- Covers the live solder joints of a drone's power distribution board, so that no finger or dropped tool touches them.
- Datum: the board's upper face and its centre. Joints stand up to 1.5 mm above it.
- A metal frame lies on the board. Its window is 44 × 132 mm, with each corner cut off by 7 mm across and 12 mm along, and the eight corners that this leaves rounded to a radius of 4 mm. Its top is 4 mm above the board.
- Under the window's edge the frame is recessed 1.2 mm high and 2.3 mm outwards.
- Two round contacts, 13 mm across at their widest, rise through the cover 11.5 mm each side of the centre line and 46 mm towards the front.
- The cover may stand 2 mm above the frame.
- Load: a pressing finger. Dry outdoor use, 25 V beneath.
- 200 a year.

The cover has to insulate, fill an odd outline and cost no tooling at 200 a year, so it is printed from PA12 powder.

A lip 1.2 mm thick reaches 2 mm beyond the window and fills the recess in height, so the frame clamps it to the board and it needs no screws. The body keeps 0.3 mm clear of the window all round.

It is 3.2 mm high with a 1.2 mm roof, which leaves 2 mm inside for joints of 1.5 mm. The walls are 1.2 mm as well.

Each contact passes through a 13.6 mm hole with its own collar down to the board, so nothing can slip sideways from the hole to the joints. A rib 3 mm wide and 1.5 mm high stiffens the long roof. It stands 0.7 mm above the frame.

CAD program (CadQuery, mm):

```python
"""Board cover. Fills the frame's window, over the live solder joints."""

import cadquery as cq

FRAME_WINDOW = [(22, 54, 4), (15, 66, 4)]
GUARD_H, GUARD_WALL, GUARD_LIP, GUARD_RIB = 3.2, 1.2, 2, (-36, 62)
CONTACT_X = 11.5
CONTACT_Y = -46
PIN_PROFILE = [(0, 0), (5, 0), (5, 2), (6.5, 2), (6.5, 3.5), (3.25, 3.5), (3.25, 10), (3, 10.5), (3, 26), (2, 27), (0, 27)]  # 6 mm bullet


def left_right(half):
    """A half outline and its image across x = 0."""
    return half + [(-p[0], *p[1:]) for p in half[::-1] if p[0]]


def up_down(half):
    """A half outline and its image across y = 0."""
    return half + [(p[0], -p[1], *p[2:]) for p in half[::-1] if p[1]]


def all_round(quarter):
    return up_down(left_right(quarter))


def frame_window(grow, height):
    corners = all_round(FRAME_WINDOW)
    return (
        cq.Workplane("XY")
        .polyline([p[:2] for p in corners])
        .close()
        .offset2D(grow, "intersection")
        .extrude(height)
        .edges("|Z")
        .fillet(corners[0][2] + grow)
    )


contacts, collar = left_right([(CONTACT_X, CONTACT_Y)]), max(r for r, _ in PIN_PROFILE) + 0.3

rib = (
    cq.Workplane("XY", origin=(0, sum(GUARD_RIB) / 2, GUARD_H))
    .slot2D(GUARD_RIB[1] - GUARD_RIB[0] + 3, 3, 90)
    .extrude(1.5)
)

cover = (
    frame_window(GUARD_LIP, GUARD_WALL)
    .union(frame_window(-0.3, GUARD_H))
    .cut(frame_window(-0.3 - GUARD_WALL, GUARD_H - GUARD_WALL))
    .union(cq.Workplane("XY").pushPoints(contacts).circle(collar + GUARD_WALL).extrude(GUARD_H))
    .cut(cq.Workplane("XY").pushPoints(contacts).circle(collar).extrude(GUARD_H))
    .union(rib)
)

result = cover
```
